When a robot's welding nozzle is reamed, spatter drops down a chute and must be caught and emptied now and then. The chute's rear wall is the datum plane; the tray hangs on its front face by two M3 screws, 44 mm apart and 7 mm below the hood's lower edge. The hood is 62 mm wide, and its front wall stands 12 to 15 mm ahead of the datum. Spatter falls between these walls. An air motor on its carriage, 30 mm wide, moves up and down 3 mm behind the datum, so nothing may reach back there but the two screws, whose threaded bosses stand on either side of it. The tray should hold at least 0.15 litres and must be easy to see into from the front. The spatter is cold by then, but sharp. The cleaner is built 150 times a year.

A small open box with a stepped rim, 150 times a year, doesn't pay for a mould, so it is printed in PA12 powder. The nylon is tough enough for sharp grains, and 2 mm walls suffice.

The tray is 68 mm wide, 3 mm more than the hood on each side, and 62 mm deep. All of that depth lies ahead of the datum, clear of the motor. About 45 mm of it stands out in front of the hood, where the filling can be seen. Inside, 64 × 56 × 48 mm hold 0.17 litres.

The back wall and the rear ends of the sides rise 10 mm above the rest of the rim, to 2 mm under the hood, so few grains jump out sideways. The raised back has the two 3.4 mm screw holes, reached from the front. The front wall leans in slightly toward the top.

CAD program (build123d, mm):

```python
"""Chip tray, drawn where it stands on the cleaner: z points up and y to the rear. The datum is the plane y = -118 (APRON_Y), and the hood's lower edge lies at z = 466."""

import math
from typing import NamedTuple
from build123d import *

class Screws(NamedTuple):
    """A set of like screws. Each place is the face under a head, its z pointing out of the work; grip is what the screw passes before its thread."""
    d: float
    length: float
    grip: float
    places: list


def near(x=0, y=0, z=0):
    """A place that looks along -y; its own x and y lie along x and z."""
    return Pos(x, y, z) * Rot(90, 0, 0)


def ahead(x=0, y=0, z=0):
    """A place that looks along +x; its own x and y lie along y and z."""
    return Pos(x, y, z) * Plane.YZ.location


CLEARANCE = {2.5: 2.9, 3: 3.4, 3.5: 4, 4: 4.5, 5: 5.5, 6: 6.6, 8: 9, 10: 11}
COUNTERBORE = {3: 6.5, 3.5: 8, 4: 8, 5: 10, 6: 11, 8: 15, 10: 18}
HOOD_FRONT = -133
APRON_Y = -118
TRAY_SIZE, TRAY_TOP, TRAY_WALL = (68, 62, 50), 454, 2
CHIP_SCREWS = Screws(3, 8, TRAY_WALL, [near(x, APRON_Y - TRAY_WALL, TRAY_TOP + 5) for x in (-22, 22)])


def outline(points, inset=0.0):
    """The face inside corners (x, y) or (x, y, radius), with every side moved inward by inset."""
    spots = [Vector(p[0], p[1]) for p in points]
    sense = math.copysign(1, sum(a.cross(b).Z for a, b in zip(spots, spots[1:] + spots[:1])))
    runs = []
    for k, here in enumerate(spots):
        coming, going = (here - spots[k - 1]).normalized(), (spots[(k + 1) % len(spots)] - here).normalized()
        turn = math.atan2(coming.cross(going).Z, coming.dot(going))
        middle = Vector(-(coming + going).Y, (coming + going).X).normalized()
        here += middle * (sense * inset / math.cos(turn / 2))
        radius = max(points[k][2] - inset * math.copysign(1, turn * sense), 0.5) if len(points[k]) > 2 else 0
        back = radius * math.tan(abs(turn) / 2)
        runs.append((here - coming * back, here + middle * math.copysign(radius / math.cos(turn / 2) - radius, turn), here + going * back))
    edges = []
    for (start, crest, end), following in zip(runs, runs[1:] + runs[:1]):
        if (end - start).length > 1e-6:
            edges.append(Edge.make_three_point_arc(start, crest, end))
        if (following[0] - end).length > 1e-6:
            edges.append(Edge.make_line(end, following[0]))
    face = Face(Wire(edges))
    return face if face.normal_at().Z > 0 else -face


def prism(points, place, depth, draft=0, edge=0):
    """An outline on place, drawn along its z (backward if depth is negative), with draft and a rounded far edge."""
    least = edge + abs(depth) * math.tan(math.radians(max(draft, 0))) + 0.5 if edge or draft else 0
    points = [(*p[:2], max(p[2], least)) if len(p) > 2 else p for p in points]
    if draft:
        lean = abs(depth) * math.tan(math.radians(draft))
        solid = Solid.make_loft([outline(points).outer_wire(), Pos(0, 0, depth) * outline(points, lean).outer_wire()], ruled=True)
    else:
        solid = Solid.extrude(outline(points), (0, 0, depth))
    if edge:
        solid = solid.fillet(edge, solid.faces().sort_by(Axis.Z)[-1 if depth > 0 else 0].edges())
    return place * solid


def turned(profile, place=Location()):
    """A profile of (radius, z) corners revolved about the z of place."""
    return place * Solid.revolve(Plane.XZ * outline(profile), 360, Axis.Z)


def cut(*shapes):
    add(shapes, mode=Mode.SUBTRACT)


def holes(places, d, depth, lead_in=0, above=0):
    """Flat-bottomed holes that go depth below each place and start above it."""
    mouth = [(d / 2, -lead_in), (d / 2 + lead_in, 0), *([(d / 2 + lead_in, above)] if above else [])] if lead_in else [(d / 2, above)]
    with Locations(*places):
        cut(turned([(0, -depth), (d / 2, -depth), *mouth, (0, above)]))


def clearance_holes(screws, sunk=0):
    """The holes that the screws pass, with counterbores of that depth."""
    holes(screws.places, CLEARANCE[screws.d], screws.grip + 0.01)
    if sunk:
        holes(screws.places, COUNTERBORE[screws.d], 0, above=sunk)


(width, depth, height), wall = TRAY_SIZE, TRAY_WALL
side = [(APRON_Y, TRAY_TOP - height), (APRON_Y, TRAY_TOP + 10), (HOOD_FRONT - 3, TRAY_TOP + 10), (HOOD_FRONT - 9, TRAY_TOP), (APRON_Y - depth + 4, TRAY_TOP), (APRON_Y - depth, TRAY_TOP - height)]
room = [(APRON_Y - wall, TRAY_TOP - height + wall), (APRON_Y - wall, TRAY_TOP + 13), (APRON_Y - depth + wall + 5, TRAY_TOP + 13), (APRON_Y - depth + wall, TRAY_TOP - height + wall)]
with BuildPart() as tray:
    add(prism(side, ahead(-width / 2), width))
    cut(prism(room, ahead(wall - width / 2), width - 2 * wall))
    clearance_holes(CHIP_SCREWS)

result = tray.part
```
